A 2.1 kg battery pack stands on an aluminium tray in the chest of a walking robot. Every step shakes it, and we want something soft between the two.

The pack's underside is 82 mm from front to back and 116 mm wide, and is to rest 6 mm above the tray, with only the cushion under it. The tray is 96 mm wide there; clips and screw heads in it are sunk below its face. Two ties run level round the pack and the upright behind it, and pull it back against that; only friction keeps it from lifting. For a change of battery it slides out to the front, and the cushion must stay behind. Indoor use at 5 to 35 °C, twenty a year.

The pack's weight is to squeeze an 8 mm sheet of foam by a quarter, which leaves the 6 mm, so it stays in touch when the pack lifts a little and can still give when it drops.

The sheet is 74 × 90 mm. That keeps it 4 mm inside the pack's front and back and 3 mm inside the tray's sides, so no edge sticks out under the seated pack. A new pack must be lifted over the front edge as it goes in, not pushed against it: the free foam stands 8 mm high there, 2 mm above the level at which the pack comes to rest. The pack's weight presses with 20.6 N / (0.074 × 0.090 m²) = 3.1 kPa; the grade must yield by about 2 mm at that pressure.

It is bonded to the tray and so stays there. The corners are rounded to 5 mm, as a sharp corner peels first. A flat piece cut from sheet needs no mould.

CAD program (CadQuery, mm):

```python
"""Battery pad, drawn unsqueezed and in its place in the chest: the tray's face is at z = 88, and the front is toward -x."""

import cadquery as cq

TRAY_TOP = 88
TRAY_HALF = 48
BATTERY_X = (-30, 52)
CUSHION = 8  # foam under the pack, whose weight squeezes it by a quarter

result = (
    cq.Workplane("XY", origin=(sum(BATTERY_X) / 2, 0, TRAY_TOP))
    .rect(BATTERY_X[1] - BATTERY_X[0] - 2 * 4, 2 * (TRAY_HALF - 3))
    .extrude(CUSHION)
    .edges("|Z")
    .fillet(5)
)
```
